One of two lengthwise members of a cargo quadcopter's frame, 400 a year, takes two arms, of which each rotor lifts up to 505 N at 762 mm along and 683 mm outboard of the member's middle. From that middle, with y along and z up, crossbeam ends of 36 x 64 mm meet its inner face at y ±253, and M6 screws pass through to them from the arm hinges outside at y ±242 and ±264, z ±24, the outer ones with 8 mm dowels; more M6 hinge screws sit at y ±203 and ±299, z ±22, 20 mm lead bushes at y ±281.5, z ±18, and M4 battery bay screws at y ±98, ±138 and ±156, z 0, in 9 mm posts that enter from inside. Two load releases, 24 mm wide and 30 high, lie inside with 20.8 mm noses pointing down at y ±32 and M4 screws from below at y ±12 and ±72, landing gear screws into M5 nuts inside at y ±195 and, 8 mm outboard, ±222, M3 antenna studs enter the top at y ±262, 6 mm inboard, and cables run from end to end.

The part has to be a beam and a duct at once, so I make it a closed box, extruded in 6061, sawn to 620 mm and milled. It is 30 x 64 mm outside. The top and bottom walls are 3 mm, where bending works, and the sides 2 mm, which leaves a room of 26 x 58 mm for the releases and cables.

In bending, the weakest section is at a release's 21 mm hole in the bottom wall. There at most 505 N x 0.73 m = 369 N m gives 85 MPa on the net section and roughly twice that at the hole's edge, against a yield of 240. The hole is round and the side walls stay whole beside it.

The hinge's stay screws are driven from inside, so the inner wall has 12 mm access holes at y ±203. Beyond each crossbeam the inner wall is open over 38 mm, with 6 mm corners, to let the cables in. The nuts for the landing gear go in through 9.5 mm holes in the top wall.

CAD program (FreeCAD, mm):

```python
"""Side beam."""

import FreeCAD as App
import Part
from FreeCAD import Vector

BEAM_X = 165
BEAM_W = 30
BEAM_H = 64
BEAM_L = 620
BEAM_SIDE, BEAM_FLANGE = 2, 3  # walls
CROSS_Y = 253
CROSS_W = 36
CROSS_OUT = CROSS_Y + CROSS_W / 2
PORT_Y = 11
PORT_Z = 24
CORNER_DOWEL = (8, 6.2, 38)
STAY_Y, STAY_Z, STAY_ACCESS = (203, 299), 22, 12  # further hinge screws, set from inside the beam
LEAD_Y, LEAD_Z, LEAD_D = 281.5, 18, 20  # way of the motor leads through hinge and beam; their single plugs, 11.5 across, pass it one by one
BAY_SCREW_Y = (98, 138, 156)
RELEASE_Y, RELEASE_SCREW_Y, RELEASE_HOLE = 32, (12, 72), 21  # load releases inside the side beams; the nose of each lines its hole
ANTENNA_AT, ANTENNA_STUD = (159, 262), 3
RAIL_POST = 9
SHOE_SCREWS, SHOE_ACCESS, GEAR_NUT = ((BEAM_X, 195), (173, 222), (140, CROSS_Y)), 9.5, (5, 6.4, 8.7)
CLEAR = {3: 3.4, 4: 4.5, 5: 5.5, 6: 6.6}
BOTH = (1, -1)


def oblong(x0, x1, y0, y1, z0, z1, along, r):
    """A box with its four edges in one direction rounded."""
    box = Part.makeBox(x1 - x0, y1 - y0, z1 - z0, Vector(x0, y0, z0))
    edges = [e for e in box.Edges if abs(e.tangentAt(e.FirstParameter).dot(along)) > 0.99]
    return box.makeFillet(r, edges)


def bore(at, along, d, depth):
    """A round hole to take out of the part."""
    return Part.makeCylinder(d / 2, depth, Vector(*at), Vector(*along))


def beam_section():
    """The beam's outer body and the room inside it."""
    along = Vector(0, 1, 0)
    skin = oblong(-BEAM_W / 2, BEAM_W / 2, -BEAM_L / 2, BEAM_L / 2, -BEAM_H / 2, BEAM_H / 2, along, 2)
    room = oblong(BEAM_SIDE - BEAM_W / 2, BEAM_W / 2 - BEAM_SIDE, -BEAM_L / 2 - 1, BEAM_L / 2 + 1, BEAM_FLANGE - BEAM_H / 2, BEAM_H / 2 - BEAM_FLANGE, along, 0.5)
    return skin, room


def beam_holes():
    """Holes across the side beam as (y, z, diameter): through both walls, the outer wall alone, and the inner wall alone."""
    rows = [(e * y, k * PORT_Z, d) for e in BOTH for y, d in ((CROSS_Y - PORT_Y, CLEAR[6]), (CROSS_Y + PORT_Y, CORNER_DOWEL[0])) for k in BOTH]
    bays = [(e * y, 0) for e in BOTH for y in BAY_SCREW_Y]
    ends = [(e * y, k * z, d) for e in BOTH for y, z, d in (*((y, STAY_Z, CLEAR[6]) for y in STAY_Y), (LEAD_Y, LEAD_Z, LEAD_D)) for k in BOTH]
    access = [(e * STAY_Y[0], k * STAY_Z, STAY_ACCESS) for e in BOTH for k in BOTH]
    return rows, ends + [(*at, CLEAR[4]) for at in bays], access + [(*at, RAIL_POST + 0.2) for at in bays]


def beam_notch(end):
    """The inner wall is open beyond each crossbeam, for the cables."""
    y0, y1 = sorted((end * (CROSS_OUT + 1), end * (BEAM_L / 2 + 9)))
    return oblong(-BEAM_W / 2, BEAM_SIDE + 0.5 - BEAM_W / 2, y0, y1, BEAM_FLANGE + 0.5 - BEAM_H / 2, BEAM_H / 2 - BEAM_FLANGE - 0.5, Vector(1, 0, 0), 6)


skin, room = beam_section()
through, outer, inner = beam_holes()
cuts = []
for y, z, d in through:
    cuts.append(bore((BEAM_W / 2, y, z), (-1, 0, 0), d, BEAM_W))
for y, z, d in outer:
    cuts.append(bore((BEAM_W / 2, y, z), (-1, 0, 0), d, BEAM_SIDE + 1))
for y, z, d in inner:
    cuts.append(bore((-BEAM_W / 2, y, z), (1, 0, 0), d, BEAM_SIDE + 1))
for e in BOTH:
    cuts.append(beam_notch(e))
for e in BOTH:
    for x, y in SHOE_SCREWS[:2]:
        cuts.append(bore((x - BEAM_X, e * y, BEAM_H / 2), (0, 0, -1), GEAR_NUT[1], BEAM_H))
        cuts.append(bore((x - BEAM_X, e * y, BEAM_H / 2), (0, 0, -1), SHOE_ACCESS, BEAM_FLANGE + 1))
    cuts.append(bore((ANTENNA_AT[0] - BEAM_X, e * ANTENNA_AT[1], BEAM_H / 2), (0, 0, -1), ANTENNA_STUD, BEAM_FLANGE + 1))  # M3
    for y in RELEASE_SCREW_Y:
        cuts.append(bore((0, e * y, -BEAM_H / 2), (0, 0, 1), CLEAR[4], BEAM_FLANGE + 1))
    cuts.append(bore((0, e * RELEASE_Y, -BEAM_H / 2), (0, 0, 1), RELEASE_HOLE, BEAM_FLANGE + 1))

part = skin.cut(room)
for tool in cuts:
    part = part.cut(tool)

result = part
Part.show(result)
```
